The left eye of a robot's face is a glowing ring in a dark visor. Light must pass from a board behind to two slots in the visor, and the board must be held. Datum is the visor's rim plane, with x and y from its middle. The visor is 2 mm thick; its outside stands 52(1 − 0.7q − 0.3q²) mm high, where q = a + b − 0.42ab, a = (x/99)² and b = (y/108)². The eye's centre is at x 49, y 26. The slots are two arcs of 154°, above and below, on a 15.75 mm radius and 3.6 mm wide.

The lamp board, 42 mm across with LEDs, has its front at 16 mm height and two 2.5 mm holes 20 mm apart along x. Its LEDs need about 3 mm of air. Nothing else loads the eye. 200 a year.

A thick, translucent ring does both jobs: it pipes the light forward and carries the board. I print it solid in PETG, because hollow infill would show as a pattern when lit. The supports go on the hidden side.

The ring is 40 mm across with a 22.5 mm hole. It begins 3 mm above the board, which clears the LEDs, and rises to the visor's inner face, which it copies with 0.15 mm left for glue. The visor falls away steeply toward the cheek, so the ring is much taller on the nose side. A flat-topped ring would touch the visor at one edge only.

Two arcs, 3.1 mm wide, pass through the slots with 0.25 mm to spare on each side and end flush with the visor's outside, so the eye feels like part of the face. Two 6 mm posts reach back to the board, with 1.9 mm holes for 2.2 mm tapping screws.

The part in FreeCAD (millimetres):

```python
"""Eye left."""

import math
import FreeCAD as App
import Part
from FreeCAD import Vector

BOND = 0.15
VISOR_V = 69
VISOR, VISOR_SQUARE, VISOR_RISE, VISOR_T = (99, 108), 0.42, 52, 2
EYE_X, EYE_W, EYE_R, EYE_SLOT, EYE_ARC, EYE_V = 49, 26, 15.75, 3.6, 154, 85
RING_D = 42
RING_SCREWS = 20


def visor_rise(x, w, depth=0):
    """How far the visor stands before its rim, depth under its outside."""
    def rise(x, w):
        across, up = (x / VISOR[0]) ** 2, (w / VISOR[1]) ** 2
        q = across + up - VISOR_SQUARE * across * up
        return VISOR_RISE * (1 - 0.7 * q - 0.3 * q * q)
    return rise(x, w) - depth * math.hypot(1, rise(x + 0.5, w) - rise(x - 0.5, w), rise(x, w + 0.5) - rise(x, w - 0.5))


def dome(depth):
    """All that lies behind the visor's outside and deeper than depth, from the plane of its rim."""
    wires, steps = [], [1.1 * math.sin(k / 9) / math.sin(10 / 9) for k in range(-10, 11)]
    for x in (VISOR[0] * s for s in steps):
        points = [Vector(x, VISOR[1] * s, visor_rise(x, VISOR[1] * s, depth)) for s in steps]
        low = min(p.z for p in points) - 20
        first, last = points[0], points[-1]
        back = Part.makePolygon([last, Vector(last.x, last.y, low), Vector(first.x, first.y, low), first])
        curve = Part.BSplineCurve()
        curve.interpolate(Points=points, Parameters=[float(k) for k in range(len(points))])
        wires.append(Part.Wire([curve.toShape()] + back.Edges))
    return Part.makeLoft(wires, True, False, False, 8)


def eye_arcs(x, width, z):
    """The upper and the lower half of an eye's ring."""
    def polar(center, r, angle):
        a = math.radians(angle)
        return center + Vector(r * math.cos(a), r * math.sin(a), 0)

    center = Vector(x, EYE_W, z)
    inner, outer = EYE_R - width / 2, EYE_R + width / 2
    faces = []
    for middle in (90, 270):
        start, end = middle - EYE_ARC / 2, middle + EYE_ARC / 2
        start_tip = polar(polar(center, EYE_R, start), width / 2, start - 90)
        end_tip = polar(polar(center, EYE_R, end), width / 2, end + 90)
        edges = [
            Part.Arc(polar(center, outer, start), polar(center, outer, middle), polar(center, outer, end)).toShape(),
            Part.Arc(polar(center, outer, end), end_tip, polar(center, inner, end)).toShape(),
            Part.Arc(polar(center, inner, end), polar(center, inner, middle), polar(center, inner, start)).toShape(),
            Part.Arc(polar(center, inner, start), start_tip, polar(center, outer, start)).toShape(),
        ]
        faces.append(Part.Face(Part.Wire(edges)))
    return faces


def make_eye_left():
    """A light guide: its arcs stand in the visor's slots, and the lamp board is screwed to its back."""
    back = EYE_V - VISOR_V
    outside = dome(0)
    arcs = [face.extrude(Vector(0, 0, 40)).common(outside)
            for face in eye_arcs(EYE_X, EYE_SLOT - 0.5, back + 4)]

    base = Vector(EYE_X, EYE_W, back + 3)
    p = Part.makeCylinder(RING_D / 2 - 1, 40, base)
    p = p.cut(Part.makeCylinder(EYE_R - 4.5, 40, base))
    p = p.common(dome(VISOR_T + BOND))
    p = p.multiFuse(arcs).removeSplitter()
    for side in (-1, 1):
        start = Vector(EYE_X + side * RING_SCREWS / 2, EYE_W, back)
        p = p.fuse(Part.makeCylinder(6 / 2, 9, start)).removeSplitter()
        p = p.cut(Part.makeCylinder(1.9 / 2, 7, start))
    return p


result = make_eye_left()
Part.show(result)
```
